A circuit board sits 2.2 mm above an aluminium plate, with live solder joints (under 20 V) all over its underside. Stop them from ever touching the plate, even when a crash squashes the board's rubber mounts.

Datum: the board's centre, millimetres. The board is 30 square, turned by 45°. Its four mounts, 4.8 across, stand on the plate 18 out along x and y. No joint is centred nearer than 4.4 to a mount's centre. The plate has a window, symmetrical about y, with corners at (±4.8, −15), (±13.4, −1.5), (±13.4, 2) and (±5.2, 14.6). A USB plug comes up through it at about (4, −2), and cooling air passes too. 200 a year, and it has to go on quickly by hand.

A thin film does this without using up the 2.2 mm under the joints. I use polyester, 0.25 thick and self-adhesive, cut on its liner: peel and stick, no fasteners.

The outline is the board's own 30 mm square, turned with it, so the joints above metal have film below. At each corner a 3.4 mm radius is cut away round the mount. That leaves 1 mm round the rubber, which then stands on bare metal and not on the film's edge.

The window's edge is the likeliest place for a short, as a joint could touch the metal corner there. So the film's opening is 1.5 mm smaller all round than the window, and the film laps over the edge. The one exception is at the mount at (0, −18), where the round cut-out reaches 0.35 mm past the window's edge and leaves 3 mm of it bare. That bare edge lies within 3.4 mm of the mount's centre and the joints keep 4.4 mm away, so none is above it. The opening is still 23.8 wide, enough for the plug and the air.

The model, in build123d:

```python
"""Board insulator. Self-adhesive film on the plate, under the board's solder joints wherever they are above metal.

x and y are from the board's centre; z = 0 is the plate's upper face.
"""

import math
from build123d import *

WINDOWS = [[(4.8, -15, 2.5), (13.4, -1.5, 3), (13.4, 2, 3), (5.2, 14.6, 2.5)], [(4.6, -32, 1.5), (7, -22.6, 1.5)],
           [(6.6, 20.6, 1.2), (6.2, 23.8, 1.2), (2.6, 23.8, 1), (2.6, 27.3, 1.5)]]
BOARD_W = 30
BOARD_PITCH = 25.5
FILM_T, FILM_LAP = 0.25, 1.5                # insulates the plate, which conducts, and laps over its window's edge
BOARD_POSTS = [tuple(p.position)[:2] for p in PolarLocations(BOARD_PITCH / math.sqrt(2), 4)]


def rounded_face(corners):
    """A face through corners (x, y, radius)."""
    with BuildSketch() as face:
        with BuildLine():
            FilletPolyline(*[c[:2] for c in corners], radius=[c[2] for c in corners], close=True)
        make_face()
    return face.sketch


def both_sides(half):
    return half + [(-x, y, r) for x, y, r in reversed(half)]


opening = offset(rounded_face(both_sides(WINDOWS[0])), -FILM_LAP)
with BuildPart() as film:
    with BuildSketch():
        Rectangle(BOARD_W, BOARD_W, rotation=45)
        with Locations(*BOARD_POSTS):
            Circle(BOARD_W / math.sqrt(2) - BOARD_PITCH / math.sqrt(2) + 0.2, mode=Mode.SUBTRACT)
        add(opening, mode=Mode.SUBTRACT)
    extrude(amount=FILM_T)

result = film.part
```
